In a robot's track unit a small pinion drives a gear on the belt pulley, but the two stand too far apart to mesh. This part passes the drive between them.

- It turns on a fixed, hardened 4 mm pin that spans two plates 28 mm apart.
- Pinion: 17 teeth, module 1, 19.5 mm from the pin.
- Pulley gear: 36 teeth, module 1, 29 mm from the pin, face 7 wide. Both are centred between the plates, and the pinion's face is 6.
- The pulley's two belt rims, 46.6 mm across, stand on both sides of its gear, 7 mm apart. The teeth must run between them, and the rest must pass them.
- Pulley torque 0.5 N m, 0.8 peak, at up to 80 rpm, both ways.
- No lubrication can be counted on, and grit gets in.
- It must stay in line without other parts on the pin.
- Yearly need: 20.

Both centre distances give the same answer: 22 teeth. At the peak a tooth carries 0.8 / 0.018 = 44 N. Over a 6 mm face, with a form factor of about 0.33, that is 22 MPa in bending, which acetal bears. Acetal also runs dry on steel, so the gear needs no bush. I turn the blank from rod and hob the teeth.

The toothed ring is 24 mm across. On each side a boss 9 mm in diameter and 10.8 long reaches out toward the plate, 27.6 mm overall. The bosses keep the teeth in the middle with 0.4 mm of play and replace spacers. They pass the pulley's rims with 29 - 23.3 - 4.5 = 1.2 mm to spare.

They also make the bearing long. The two tooth forces together load the pin with at most 89 N, or 89 / (4 x 27.6) = 0.8 MPa. The bore is 4.15, to leave room for the plastic to swell and for fine dirt.

The part in build123d (millimetres):

```python
"""Track idler."""

import math
from build123d import *

EDGE = 0.3  # lead-in on turned edges and fitting holes
PLATE_GAP = 28
END_PLAY = 0.2
BACKLASH = 0.08  # in modules, off each tooth
TRACK_IDLER = (1, 22)


def tip_d(gear):
    return gear[0] * (gear[1] + 2)


def polar(r, angle):
    return r * math.cos(math.radians(angle)), r * math.sin(math.radians(angle))


INNER_FACE = 6
DOWEL_D = 4


def sketch_of(edges):
    face = Face(Wire(edges))
    return Sketch([face if face.normal_at().Z > 0 else -face])


def rounded_edges(corners, closed=True):
    """Lines and arcs along corners (x, y, radius)."""
    points, turns = [Vector(*c[:2]) for c in corners], []
    for k, (p, corner) in enumerate(zip(points, corners)):
        if len(corner) < 3 or not corner[2]:
            turns.append((p, None, p))
            continue
        back, on = (points[k - 1] - p).normalized(), (points[(k + 1) % len(points)] - p).normalized()
        half = math.acos(back.dot(on)) / 2
        reach = corner[2] / math.tan(half)
        turns.append((p + back * reach, p + (back + on).normalized() * (corner[2] / math.sin(half) - corner[2]), p + on * reach))
    edges = []
    for k, (start, middle, end) in enumerate(turns):
        if middle is not None:
            edges.append(Edge.make_three_point_arc(start, middle, end))
        after = turns[(k + 1) % len(turns)][0]
        if (closed or k + 1 < len(turns)) and (after - end).length > 1e-6:
            edges.append(Edge.make_line(end, after))
    return edges


def rounded(corners):
    return sketch_of(rounded_edges(corners))


def stepped(steps, way, edge):
    """Points (r, z) along steps (diameter, length). way: 1 outside, where proud corners are chamfered, -1 in a bore."""
    points, z = [], 0
    for k, (d, length) in enumerate(steps):
        drops = ((d - steps[i][0]) * (way > 0) if 0 <= i < len(steps) else math.inf for i in (k - 1, k + 1))
        first, last = (min(edge, length / 3, drop / 4) if d and drop > 1.01 else drop / 2 if 0 < drop < 0.9 else 0 for drop in drops)
        points += [(d / 2 - way * first, z), (d / 2, z + first), (d / 2, z + length - last), (d / 2 - way * last, z + length)]
        z += length
    return [p for k, p in enumerate(points) if not k or math.dist(p, points[k - 1]) > 1e-6]


def lathe_section(outside, bore=0, edge=EDGE):
    """Half section of a turned piece, from z = 0. The bore is one diameter or a list of steps."""
    inside = bore if isinstance(bore, list) else [(bore, sum(length for _, length in outside))]
    return Plane.XZ * rounded(stepped(outside, 1, edge) + stepped(inside, -1, edge)[::-1])


def tooth_gaps(gear):
    """The gaps of an involute gear that has a tooth on +X."""
    m, z = gear
    pitch, pressure = m * z / 2, math.radians(20)
    base, root, past = pitch * math.cos(pressure), pitch - 1.25 * m, pitch + 1.1 * m
    involute = lambda r: math.tan(a := math.acos(min(base / r, 1))) - a
    flank = lambda r, side: polar(r, 180 / z + side * math.degrees((math.pi / 2 + BACKLASH) / z - involute(pitch) + involute(r)))
    low = base if base > root + 0.1 * m else root
    edges = [Edge.make_three_point_arc(flank(past, 1), polar(past, 180 / z), flank(past, -1)), Edge.make_line(flank(root, -1), flank(root, 1))]
    for side in (-1, 1):
        edges.append(Edge.make_three_point_arc(flank(low, side), flank(pitch, side), flank(past, side)))
        if low > root:
            edges.append(Edge.make_line(flank(root, side), flank(low, side)))
    gap = sketch_of(edges).face()
    return Sketch([Rot(0, 0, 360 * k / z) * gap for k in range(z)])


def cut(sketch, z, depth):
    """Takes a sketch away from height z upward."""
    extrude(Pos(0, 0, z) * sketch, depth, dir=(0, 0, 1), mode=Mode.SUBTRACT)


PLASTIC_BORE = DOWEL_D + 0.15  # runs on a 4 mm pin
IDLER_L = PLATE_GAP - 2 * END_PLAY
TRACK_IDLER_BLANK = [(9, (IDLER_L - INNER_FACE) / 2), (tip_d(TRACK_IDLER), INNER_FACE), (9, (IDLER_L - INNER_FACE) / 2)]
outside = TRACK_IDLER_BLANK
bore = PLASTIC_BORE
gear = TRACK_IDLER
z = TRACK_IDLER_BLANK[0][1]
face = INNER_FACE

with BuildPart() as piece:
    revolve(lathe_section(outside, bore), Axis.Z)
    cut(tooth_gaps(gear), z, face)

result = piece.part
```
